The pedestal of a bench robot is open below, so that a motor and belt can be fitted. The opening needs a cover that keeps out dust and fingers.

- Recess in the foot: Ø176 mm, 4 mm deep, round an opening of Ø158 mm.
- Threads: four M3 on a 166 mm circle, at 45° to the foot's sides.
- The foot stands flat on the bench, and nothing may stick out below it. The button heads of the screws are 1.7 mm high.
- It carries no load and comes off only for service, with the robot unbolted.
- Indoor air, without paint; 400 a year.

With no load to carry, this is a plain disc. I laser-cut it from 1.5 mm mild steel sheet, which stays flat over the 158 mm opening, and zinc-plate it against rust.

The recess sets the thickness. Plate and button head together take 3.2 of its 4 mm, so 0.8 mm stays free above the bench and the foot alone bears.

At Ø175 the disc has 0.5 mm of play all round and rests on 8.5 mm of a ledge 9 mm wide. The four 3.4 mm holes on the 166 mm circle keep 2.8 mm of metal to the edge.

CAD program (CadQuery, mm):

```python
"""Bottom plate."""

import cadquery as cq

METRIC_CLEAR = {3: 3.4, 4: 4.5, 5: 5.5, 6: 6.6, 8: 9, 10: 11}
BOTTOM_D = 175
BOTTOM_PCD = 166
SHEET_T = 1.5
d = BOTTOM_D
pcd = BOTTOM_PCD
thickness = SHEET_T

lid = (
    cq.Workplane("XY")
    .circle(d / 2)
    .polarArray(pcd / 2, 45, 360, 4)
    .circle(METRIC_CLEAR[3] / 2)
    .extrude(thickness)
)

result = lid
```
